We need the lower front cover of a camera helicopter, 40 a year. It closes the belly ahead of the front legs and carries the edge of the canopy.

Datum: the frame's underside, midway between two M3 threads that face down, 12 mm either side of centre.
- The canopy's lower edge lies 99 mm up and is 1.35 mm thick. Its outline is a fuller ellipse (exponent 2.2): tip 67 mm ahead, widest 192 mm behind at 102 mm half width. The canopy comes down from above after your part is on.
- The leg bearers fill the space from 34 to 92 mm behind, up to 11.5 mm high outside the frame. The legs pull out downwards, once the pin that holds each has been drawn out forwards, 109 mm from the centre and 13 mm below the datum.
- The batteries begin 96 mm behind.
- A circuit tray 114 mm wide lies 44 mm up, from 54 mm ahead to 54 mm behind its own middle, which is 5 mm behind the datum.

It carries only air load and knocks from grass. It must come off forwards with hand tools.

This is a double-curved shell with no real load, at a number that pays for no mould. I print it in PA12 powder with a 1.6 mm wall and paint it.

The rim stops 0.3 mm under the canopy's edge. From it a 1.6 mm lip rises 4 mm inside the canopy with a 0.5 mm gap, so the canopy drops over it and keeps the nose's rim from spreading.

Behind, the shell is stepped. Its low part ends 32 mm behind the screws, 2 mm short of the bearers. Above the bearers it runs on to 93 mm, 3 mm short of the batteries. The legs can then leave downwards with the nose in place.

The belly hangs up to 26 mm below the frame, so a solid pad 11 mm wide rises from the floor to meet it. Two M3 screws go up through the pad. Their heads sit in 7 mm bores, leaving 3 mm of nylon to clamp.

The part in build123d (millimetres):

```python
"""Nose. The brief's datum lies at (0, -372, 296); the front looks to -Y, and Z points up."""

import math
from bisect import bisect
from functools import cache
from build123d import *

Z = Vector(0, 0, 1)
CLEAR = {2: 2.4, 2.5: 2.9, 3: 3.4, 4: 4.5, 6: 6.6}  # ISO 273 medium
SKIN = [(270, -346, 300, 46, -280, 2.5, 2.5),
        (278, -390, 300, 70, -265, 2.4, 2.5),
        (290, -430, 300, 86, -250, 2.2, 2.5),
        (309, -459, 300, 97, -235, 2.1, 2.5),
        (337, -472, 300, 102, -220, 2.1, 2.5),
        (362, -466, 300, 104, -205, 2.2, 2.5),
        (395, -439, 300, 102, -180, 2.2, 2.4),
        (420, -413, 296, 97, -155, 2.1, 2.3),
        (445, -381, 284, 90, -130, 2.1, 2.2),
        (470, -333, 249, 79, -100, 2.1, 2.0),
        (495, -265, 197, 63, -70, 2.0, 1.8),
        (515, -193, 160, 48, -32, 1.8, 1.8),
        (531, -122, 132, 41, -6, 1.8, 1.8),
        (542, -84, 113, 38, 1, 1.9, 1.8),
        (554, -64, 94, 37, 4, 2.1, 1.9),
        (580, -46, 61, 35, 5, 2.4, 2.1)]
SEAM_Z = 395
NOSE_LEVELS = (270, 278, 290, 309, 337, 366, SEAM_Z - 0.3)
CANOPY_WALL, NOSE_WALL = 1.35, 1.6
NOSE_END, NOTCH_Y, NOTCH_Z, NOSE_BAR_Y = -279, -340, 308, -372
FRAME_LOW = 296
BAR_HOLE = 12


def spot(at, z_dir=Z, x_dir=None):
    return Plane(Vector(at), x_dir=x_dir, z_dir=z_dir).location


def boss(at, way, d, length, mode=Mode.ADD):
    """A cylinder from a point, or from each of a list of points."""
    with Locations(*[spot(p, way) for p in (at if isinstance(at, list) else [at])]):
        Cylinder(d / 2, length, align=(Align.CENTER, Align.CENTER, Align.MIN), mode=mode)


def hole(at, way, d, depth):
    boss(at, way, d, depth, Mode.SUBTRACT)


def block(x, y, z, mode=Mode.ADD):
    with Locations((sum(x) / 2, sum(y) / 2, sum(z) / 2)):
        Box(abs(x[1] - x[0]), abs(y[1] - y[0]), abs(z[1] - z[0]), mode=mode)


def both(half):
    return -half, half


def outline(*corners, mode=Mode.ADD):
    """A polygon in the open sketch; a third number rounds that corner."""
    with BuildSketch(mode=Mode.PRIVATE) as shape:
        area = sum(a[0] * b[1] - a[1] * b[0] for a, b in zip(corners, corners[1:] + corners[:1]))
        Polygon(*[c[:2] for c in (corners if area > 0 else corners[::-1])], align=None)
        for x, y, r in (c for c in corners if len(c) == 3):
            fillet(shape.vertices().sort_by_distance((x, y, 0))[0], r)
    add(shape.sketch, mode=mode)


def web(a, b, width, mode=Mode.ADD):
    a, b = Vector(a), Vector(b)
    SlotCenterPoint((a + b) / 2, b, width, mode=mode)


def skin_row(z):
    """The waterline at any height, on curves through SKIN that never overshoot."""
    rates = [[(v - u) / (b[0] - a[0]) for u, v in zip(a, b)] for a, b in zip(SKIN, SKIN[1:])]
    slopes = [rates[0], *([2 * p * q / (p + q) if p * q > 0 else 0 for p, q in zip(a, b)] for a, b in zip(rates, rates[1:])), rates[-1]]
    k = min(max(bisect([row[0] for row in SKIN], z) - 1, 0), len(SKIN) - 2)
    h = SKIN[k + 1][0] - SKIN[k][0]
    t = (z - SKIN[k][0]) / h
    return [(1 + 2 * t) * (1 - t) ** 2 * a + t * (1 - t) ** 2 * h * p + t * t * (3 - 2 * t) * b + t * t * (t - 1) * h * q
            for a, b, p, q in zip(SKIN[k], SKIN[k + 1], slopes[k], slopes[k + 1])]


def skin_point(row, turn):
    z, nose, tail, half, widest, fore, aft = row
    s, c = math.sin(turn), math.cos(turn)
    end, n = (nose, fore) if c < 0 else (tail, aft)
    r = (abs(s) ** n + abs(c) ** n) ** (-1 / n)
    return Vector(half * r * s, widest + (end - widest) * r * abs(c), z)


def waterline(z, wall):
    """The level outline that lies a wall's thickness inside the skin."""
    row, below, above, points = skin_row(z), skin_row(z - 1), skin_row(z + 1), []
    for turn in (k * math.pi / 16 for k in range(32)):
        along = skin_point(row, turn + 0.02) - skin_point(row, turn - 0.02)
        inward = along.cross(skin_point(above, turn) - skin_point(below, turn)).normalized() * -1
        level = Vector(inward.X, inward.Y, 0)
        points.append(skin_point(row, turn) - level * (wall / level.length ** 2))
    return Wire([Edge.make_spline(points, periodic=True, parameters=list(range(33)))])


@cache
def make_nose():
    lip, floor = 4, SKIN[0][0] + NOSE_WALL
    with BuildPart() as nose:
        outside = Solid.make_loft([waterline(z, 0) for z in NOSE_LEVELS])
        add(outside)
        add(Solid.make_loft([waterline(z, CANOPY_WALL + 0.5) for z in (NOSE_LEVELS[-1], SEAM_Z + lip)]))  # lip inside the canopy
        with BuildPart(mode=Mode.SUBTRACT):
            add(Solid.make_loft([waterline(z, NOSE_WALL) for z in NOSE_LEVELS]))
            block(both(150), both(500), (floor, SEAM_Z - 3), Mode.INTERSECT)
            add(Solid.make_loft([waterline(z, CANOPY_WALL + 2.1) for z in (SEAM_Z - 4, SEAM_Z + lip + 1)]))
        with BuildSketch(Plane.YZ):
            outline((-500, 250), (NOTCH_Y, 250), (NOTCH_Y, NOTCH_Z, 3), (NOSE_END, NOTCH_Z, 4), (NOSE_END, 420), (-500, 420))
        extrude(amount=150, both=True, mode=Mode.INTERSECT)
        with BuildPart():  # pad for the two belly screws
            with BuildSketch(Plane.XY.offset(FRAME_LOW)):
                web((-BAR_HOLE, NOSE_BAR_Y), (BAR_HOLE, NOSE_BAR_Y), 11)
            extrude(amount=-30)
            add(Pos(0, 0, NOSE_WALL / 2) * outside, mode=Mode.INTERSECT)
        for x in both(BAR_HOLE):
            hole((x, NOSE_BAR_Y, FRAME_LOW), -Z, CLEAR[3], 30)
            hole((x, NOSE_BAR_Y, FRAME_LOW - 3), -Z, 7, 30)
    return nose.part


result = make_nose()
```
